In a check valve at a coolant pump, a poppet must shut against back pressure of up to 10 bar and lift 18 mm when coolant flows. Take the flat seat as zero: it spans 70 to 89 mm diameter, in a chamber that widens to 107 mm. A rubber O-ring, 71 mm inside with a 4 mm cord, seals on it, held from within by a separate nose with an M5 screw on the axis; the ring should be squeezed about 15%. A guide bush with a 12 mm bore reaches from 29 to 62 mm and also serves as the stop. A spring, 18.2 mm inside and 21 outside, pushes the poppet shut with 10 to 26 N. The coolant is 25% glycol at up to 66 °C. Make 400 a year.

Back pressure should press metal on metal once the ring has sealed. The head is 83 mm across with a recess 79.2 mm wide and 3.4 mm deep. The 4 mm ring stands 0.6 mm proud, and the rim round the recess lands on the seat at 15% squeeze.

Over the recess the 8 mm head is 4.6 mm thick. As a plate held at its rim it sees 1.24 × 1 × 39.6²/4.6² = 92 MPa at 10 bar, well within 316.

Behind the head, a 17 mm boss centres the spring. It ends 11 mm from the seat plane, so it meets the bush at 29 mm after an 18 mm lift. The 11.9 mm stem ends 58 mm from the seat plane and has 29 mm in the bush when shut. The M5 thread runs into the boss, where there is metal for it.

All of it is turned from 316 bar.

The model, in CadQuery:

```python
"""Poppet."""

import cadquery as cq

HEAD_R = 41.5
HEAD_T = 8
POPPET_STEM = 12
POPPET_L = 58
GUIDE_BUSH = 17
DOVETAIL_R = 39.6
DOVETAIL_DEPTH = 3.4
POPPET_TAP = 11


def poppet_profile():
    """The rim round the ring's recess lands on the seat."""
    boss, stem = GUIDE_BUSH / 2, POPPET_STEM / 2 - 0.05
    return [(0, DOVETAIL_DEPTH), (DOVETAIL_R, DOVETAIL_DEPTH), (DOVETAIL_R, 0), (HEAD_R, 0), (HEAD_R, HEAD_T), (boss, HEAD_T),
            (boss, HEAD_T + 3), (stem, HEAD_T + 3), (stem, POPPET_L - 1), (stem - 1, POPPET_L), (0, POPPET_L)]


poppet = (
    cq.Workplane("XZ")
    .polyline(poppet_profile())
    .close()
    .revolve(360, (0, 0), (0, 1))
    .cut(cq.Workplane("XY").circle(2.5).extrude(POPPET_TAP))  # M5
)

result = poppet
```
